Folding steps lead up the front of a machine's tank. The part carries one tread on its hinge pin, stops it when it is folded out level, and holds it when folded up.

Datum: the centre of the mounting pad's face.
- Pad: 130 × 150 mm, four tapped M8 holes, 96 mm apart across and 100 mm up.
- Hinge pin: 12 mm, crosswise, 54 mm below and 22 mm out.
- The tread is a channel 143 mm wide inside and 148 mm outside, with a 0.5 mm wave washer at each side. Its tail edge lies 16 mm from the pin and swings toward the pad as the tread folds out. The tread's plate then lies 14.5 to 17 mm below the pin.
- A ball plunger, M8 × 16, clicks into the tread's right side, as one faces the step, 30 mm above and 22 mm out.
- A foot presses with 1,500 N, 100 mm from the pin.
- Mud, salt, rain. 360 a year.

The tread's tail makes the stop. The pin is 22 mm from the pad and the tail reaches 16 mm, so a back plate 6 mm thick meets it just when the tread is level. That settles the thickness for the whole bracket, which is cut from S355 by laser, bent and zinc plated.

Two ears, 141.8 mm over their outsides, fit into the tread with 0.6 mm a side for the washers. A foot gives 150 N m, and over 16 mm that pulls the pin out with 9.4 kN. Each ear takes half, 65 MPa in its hole. One ear is tapped for the plunger.

The bends have an inner radius of 9 mm, and still leave room for the screw heads. The pin holes are drilled after bending, so that they line up. A lip at the bottom is as wide as the tread.

The part in CadQuery (millimetres):

```python
"""Step bracket. X points right as one faces the step, Y up and Z out; z = 0 is the tank's wall, and the pad's face lies at z = 12."""

import cadquery as cq

CLEAR = {4: 4.5, 5: 5.5, 6: 6.6, 8: 9, 10: 11, 12: 13.5, 16: 17.5, 24: 26}  # clearance holes
STEP_W = 148
STEP_H = 176
STEP_OUT = 51
STEP_T, STEP_BRACKET_T, STEP_PAD_T, STEP_SCREWS, STEP_GAP, STEP_BEND = 2.5, 6, 12, (96, 100), 0.6, 9
STEP_PIVOT = (-54, 34)
STEP_PIN_D = 12
DETENT_AT = (30, STEP_PIVOT[1])
PLUNGER = (8, 16, 4.5, 1.5)


def block(x0, x1, y0, y1, z0, z1):
    return cq.Workplane("XY").box(x1 - x0, y1 - y0, z1 - z0, centered=False).translate((x0, y0, z0))


STEP_EAR_X = STEP_W / 2 - STEP_T - STEP_GAP

t, (up, out) = STEP_BRACKET_T, STEP_PIVOT
back, ear, low = STEP_PAD_T, STEP_EAR_X, -STEP_H / 2
body = STEP_EAR_X - t - STEP_BEND - 3

# the back plate with an ear bent out at each side
channel = (
    block(-ear, ear, up - 11, 70, back, out + 11)
    .edges("|Y and <Z").fillet(STEP_BEND + t)
    .cut(block(t - ear, ear - t, up - 11, 70, back + t, out + 11).edges("|Y and <Z").fillet(STEP_BEND))
    .edges("|X and >Z").fillet(10)
)

# the lower edge, bent out between the ears
flange = (
    block(-body, body, low, up, back, STEP_OUT)
    .edges("|X and <Y and <Z").fillet(STEP_BEND + t)
    .cut(block(-body, body, low + t, up, back + t, STEP_OUT).edges("|X and <Y and <Z").fillet(STEP_BEND))
)

# the lip is as wide as the tread
lip = block(-STEP_W / 2, STEP_W / 2, low, low + t, back + t / 2 + t + STEP_BEND, STEP_OUT)

screws = cq.Workplane("XY").rarray(*STEP_SCREWS, 2, 2).circle(CLEAR[8] / 2).extrude(STEP_OUT)
pin = cq.Workplane("YZ").moveTo(up, out).circle((STEP_PIN_D + 0.1) / 2).extrude(STEP_W, both=True)
plunger = cq.Workplane("YZ").moveTo(*DETENT_AT).circle(PLUNGER[0] / 2).extrude(STEP_W)

result = channel.union(flange).union(lip).cut(screws).cut(pin).cut(plunger)
```
